Design the rod that links a servo to an aileron on a small airplane.

- Aileron end: a nylon horn with a blade 2 mm thick and a hole of 1.2 mm, chamfered at both mouths. The rod must hook in without any loose piece and turn freely.
- Servo end: a pivoting connector that clamps 1 mm wire with a set screw, for setting neutral. Its pivot is 56.5 mm from the horn's hole, and the wire's line there is 3.2 mm to one side of the blade's middle plane.
- Leave about 6 mm of wire past the pivot for adjustment.
- Force: the servo stalls at 0.16 N m on a 12 mm arm, so 13.3 N, push or pull.
- It lies in the open under the wing, in wet grass.
- 10,000 a year.

The connector and the hole both call for 1 mm wire. Stainless spring steel 301 doesn't rust in wet grass and springs back after a knock.

A Z-bend hooks into the horn with no clip. Its cross leg is 6.4 mm between wire centres, so the straight run lies 3.2 mm off the blade's middle and meets the connector in line. With bends of 2 mm radius, 2.4 mm of the leg stays straight, enough for the 2 mm blade to turn on. A straight tip of 2.5 mm keeps it from slipping out. From the cross leg to the free end is 63 mm, which leaves the 6 mm for adjustment.

In push, the wire buckles at π² x 190,000 x 0.049 / 56.5² = 29 N, twice the stall force. The 3.2 mm offset bends it by 13.3 x 3.2 = 43 N mm, or about 430 MPa. As the wire bows in push, this about doubles, which hard spring wire still stands.

The model, in CadQuery:

```python
"""Aileron rod."""

import math
import cadquery as cq

EDGE = 3  # trailing edges, the least that the foam fills
WEDGE = 6.5  # angle between the faces of a control surface
AILERON_CHORD = 27
HORN_HOLES = [(0.5, -11), (2.3, -7.6)]
WIRE, WIRE_BEND, JOG, WIRE_TIP, WIRE_SPARE = 1, 2, 6.4, 2.5, 6
ARM = 12
AILERON_SERVO = (-56, -4.5)


def tan(degrees):
    return math.tan(math.radians(degrees))


depth = EDGE + AILERON_CHORD * tan(WEDGE)
pin = (AILERON_SERVO[0], AILERON_SERVO[1] - ARM)
eye = (HORN_HOLES[0][0], HORN_HOLES[0][1] - depth)
rod_length = round(math.dist(pin, eye) + WIRE_SPARE)

path = (
    cq.Workplane("XZ")
    .moveTo(-rod_length, -JOG / 2)
    .lineTo(-WIRE_BEND, -JOG / 2)
    .tangentArcPoint((0, -JOG / 2 + WIRE_BEND), relative=False)
    .lineTo(0, JOG / 2 - WIRE_BEND)
    .tangentArcPoint((WIRE_BEND, JOG / 2), relative=False)
    .lineTo(WIRE_BEND + WIRE_TIP, JOG / 2)
)

wire = cq.Workplane("YZ", origin=(-rod_length, 0, -JOG / 2)).circle(WIRE / 2).sweep(path)

result = wire
```
